Design the tube of a spray arm for our wash rack. The arm must turn by its own water and wet the trays above and below it. 240 a year.

The arm turns about an upright axis through its middle. There the tube passes through a hub 22 mm across, with a 12.1 mm cross bore. Water enters from below through a 9 mm port at 0.5 bar. An M4 bolt runs down the axis, inside a bush of 5.5 mm that enters from above. Plugs of 9.8 mm diameter close both ends. Each plug has a 2 mm pin across it, 5 mm from the tube's end, and stands out 12 mm.

At the arm's height nothing else stands within 240 mm of the axis. Each shelf holds two trays of 440 × 250 mm, long sides together and 30 mm apart, with corners up to 350 mm from the axis. The tray floors lie 24 mm above the tube's middle and 82 mm below it. Expect detergent at 95 °C.

Straight 12 × 1 mm tube in stainless 316 fits the hub's bore, and the plugs fit its 10 mm inside. Sawn to 440 mm, it sweeps a radius of 232 mm with its plugs, 8 mm inside the free circle.

Eight 1.5 mm holes go through both walls, so each place sprays up and down. They lie at 35, 85, 140 and 195 mm on one side and 55, 110, 165 and 200 mm on the other. Except near the tips, each half therefore wets rings that the other misses.

Beyond 200 mm no upright jet strikes, and nearly half of the trays' area lies there: alone, these jets would leave it to splashes. The lower wall therefore has two more 1.5 mm holes, one in each half, 205 mm out, slanting outward about 22° and 51° from upright. There they lie outside the upright jets, which they would otherwise cross and break up, and clear of the plugs, which reach in to 209 mm. They are drilled through a guide bush, since the drill would skid on the slope. From the wall, 76 mm above the tray floor below, they aim at 235 and 300 mm. A wall of 1 mm guides a jet only briefly, so where they strike, and whether the corners come clean, must be tested.

Upward a slant does little: the tray floor above is only 18 mm from the wall, so even 55° gains just 26 mm. The outer part of that tray gets no jet from this arm and needs another arm above it; over the top shelf, that must be one in the washer's roof.

Two more 1.5 mm jets, 182 mm out, point sideways in opposite directions and turn the arm. At 0.5 bar each pushes 2 × 0.05 × 1.77 = 0.18 N at best, together 0.06 N m; whether that is enough must be tested.

In the middle, a 9 mm hole below lets the water in, and a 6 mm hole above clears the bush. Pin holes of 2 mm sit 5 mm from each end.

CAD program (FreeCAD, mm):

```python
"""Spray tube, drawn along z from its middle; +x is up once it lies in the rack."""

import FreeCAD as App
import Part
from FreeCAD import Vector

SIDES = (-1, 1)
SPRAY_L = 440
PIPE_D = 12
NOZZLE_XS, NOZZLE_D, DRIVE_JET_X, PORT_D = (-195, -140, -85, -35, 55, 110, 165, 200), 1.5, 182, 9
SLANT_JET_X, TRAY_DROP, STRIKES = 205, 76, {-1: 300, 1: 235}  # from the lower wall down to the tray floor, and how far out each half's slanted jet aims
PLUG_PIN = 5
SPRAY_BUSH_D = 5.5

X, Y, Z = Vector(1, 0, 0), Vector(0, 1, 0), Vector(0, 0, 1)


def pipe(long):
    base = Vector(0, 0, -long / 2)
    outer = Part.makeCylinder(PIPE_D / 2, long, base, Z)
    return outer.cut(Part.makeCylinder(PIPE_D / 2 - 1, long, base, Z))


def make_spray_tube():
    r = PIPE_D / 2
    holes = [Part.makeCylinder(NOZZLE_D / 2, PIPE_D, Vector(-r, 0, z), X) for z in NOZZLE_XS]
    for s in SIDES:
        holes.append(Part.makeCylinder(1, PIPE_D, Vector(-r, 0, s * (SPRAY_L / 2 - PLUG_PIN)), X))
    for s in SIDES:  # these two jets turn the arm
        holes.append(Part.makeCylinder(NOZZLE_D / 2, r, Vector(0, 0, s * DRIVE_JET_X), Y * s))
    for s, strike in STRIKES.items():  # these two slant down to the outer part of the trays below, outside the upright jets
        slant = Vector(-TRAY_DROP, 0, s * (strike - SLANT_JET_X)).normalize()
        start = Vector(-r, 0, s * SLANT_JET_X) - slant * 3
        holes.append(Part.makeCylinder(NOZZLE_D / 2, 5, start, slant))
    holes.append(Part.makeCylinder((SPRAY_BUSH_D + 0.5) / 2, r, Vector(0, 0, 0), X))
    holes.append(Part.makeCylinder(PORT_D / 2, r, Vector(-r, 0, 0), X))

    tube = pipe(SPRAY_L)
    for hole in holes:
        tube = tube.cut(hole)
    return tube


result = make_spray_tube()
Part.show(result)
```
